In a NEMA 5-15R outlet, the earth pin must be gripped before the live blades touch anything. Put the datum on the pin's axis, 22.6 mm behind the outlet's face, z towards the face: the 4.75 mm round pin comes down to z = 2, while the blades, 3.1 mm shorter, are gripped at z = 11.9. The pocket runs from x = −5.4 to 3.5, y = ±4.9, up to z = 20.4. A plate supports the part at z = 0, and two ledges 4.2 mm apart at x < −2.8 face rearwards at z = −1.2 to hold it against pulls. The earth wire arrives on a 6.3 x 0.8 mm push-on terminal behind the plate, whose slot is at x = −3.9 and whose rear is at z = −3. It may carry a fault current; 160,000 a year.

Gripping, conducting and taking a push-on terminal can all be done by one strip of 0.8 mm C260 brass, three-quarter hard, stamped and formed on a multi-slide. The terminal's 0.8 mm sets the thickness.

Two leaves 5 mm wide rise from a flat base and narrow to a waist 3.9 mm apart. The pin spreads each by 0.43 mm. Counting the leaf and half the base as one spring gives about 8 N a leaf, at under 200 MPa, so it springs back. Above the waist the leaves flare to guide the pin in.

The waist is at z = 13.4, 1.5 mm nearer the face than the blades' grip. With the longer pin, earth touches about 3 mm before the blades touch their own contacts.

The tab leaves the base through a 3.9 mm neck that passes between the ledges, then widens to 6.3 mm. Those shoulders catch when a plug is pulled. It stands 8.5 mm out of the plate, with a chamfered end and a 1.7 mm hole for the terminal's dimple.

The model, in CadQuery:

```python
"""Earth contact."""

import cadquery as cq

T, R = 1.2, 1.2  # fold's defaults; this part passes its own 0.8 for both
BACK_T = 1.6
PAD = 1.2
MELT = 0.2
STRIP_T, LEAF_EDGE, LEAF_ROOT, WAIST_Z, TIP_Z = 0.8, 2.5, 3.5, 11.9, 18.3  # three-quarter hard strip; waist and tip heights are those of the blades' contacts, and the earth's lie 1.5 higher
EARTH_LEAVES = (2.33, 1.1, 1.5, LEAF_EDGE)  # 3.9 apart for a pin of 4.75: 8 N a leaf, and nearer to the face
TAB_W, TAB_L, TAB_SPARE, NECK, TAB_HOLE = 6.3, 8, 0.5, 3.9, 1.7  # 6.3 x 0.8 push-on tab, whose terminal stops short of the plate
TAB_X, TAB_END, TAB_CHAMFER, HOLE_IN = -3.9, -(PAD + MELT + BACK_T + TAB_SPARE + TAB_L), 0.8, 4.3


def fold(points, plane, lo, hi, t=T, r=R):
    """Bent sheet whose middle line runs through the points, from lo to hi across the plane."""
    points = [cq.Vector(*p) for p in points]
    runs = [(b - a).normalized() for a, b in zip(points, points[1:])]
    normals = [cq.Vector(-d.y, d.x) for d in runs]

    bends = []  # centre, signed middle radius, and the normals before and after
    for p, d1, d2, n1, n2 in zip(points[1:], runs, runs[1:], normals, normals[1:]):
        m = (r + t / 2) * (1 if d1.cross(d2).z > 0 else -1)
        bends.append((p + (n1 + n2) * (m / (1 + n1.dot(n2))), m, n1, n2))

    # Out along one side of the sheet and back along the other
    start = points[0] + normals[0] * (t / 2)
    section = cq.Workplane(plane).workplane(offset=lo).moveTo(start.x, start.y)
    for c, m, n1, n2 in bends:
        a, b = c + n1 * (t / 2 - m), c + n2 * (t / 2 - m)
        middle = c + (n1 + n2).normalized() * (t / 2 - m)
        section = section.lineTo(a.x, a.y).threePointArc((middle.x, middle.y), (b.x, b.y))
    for end in (points[-1] + normals[-1] * (t / 2), points[-1] - normals[-1] * (t / 2)):
        section = section.lineTo(end.x, end.y)
    for c, m, n1, n2 in reversed(bends):
        a, b = c + n2 * (-t / 2 - m), c + n1 * (-t / 2 - m)
        middle = c + (n1 + n2).normalized() * (-t / 2 - m)
        section = section.lineTo(a.x, a.y).threePointArc((middle.x, middle.y), (b.x, b.y))
    end = points[0] - normals[0] * (t / 2)
    return section.lineTo(end.x, end.y).close().extrude(hi - lo)


def leaves(waist, flare, lead):
    """Middle line of a contact's two leaves, from tip to tip."""
    half = [(LEAF_ROOT, STRIP_T / 2), (waist, WAIST_Z + lead), (waist + flare, TIP_Z + lead)]
    return [(-y, z) for y, z in half[::-1]] + half


def make_contact(waist, flare, lead, edge):
    """Two sprung leaves on a base at z = 0, and a push-on tab whose shoulders lie level with the ledges' rear faces."""
    contact = fold(leaves(waist, flare, lead), "YZ", -LEAF_EDGE, edge, STRIP_T, STRIP_T)
    neck = fold([(0, STRIP_T / 2), (TAB_X, STRIP_T / 2), (TAB_X, -PAD)], "XZ", -NECK / 2, NECK / 2, STRIP_T, STRIP_T)
    tab = (
        cq.Workplane("YZ", origin=(TAB_X, 0, TAB_END))
        .box(TAB_W, -PAD - TAB_END, STRIP_T, centered=(True, False, True))
        .edges("|X and <Z")
        .chamfer(TAB_CHAMFER)
        .faces(">X")
        .workplane(origin=(0, 0, TAB_END + HOLE_IN))
        .hole(TAB_HOLE)
    )
    return contact.union(neck).union(tab)


result = make_contact(*EARTH_LEAVES)
```
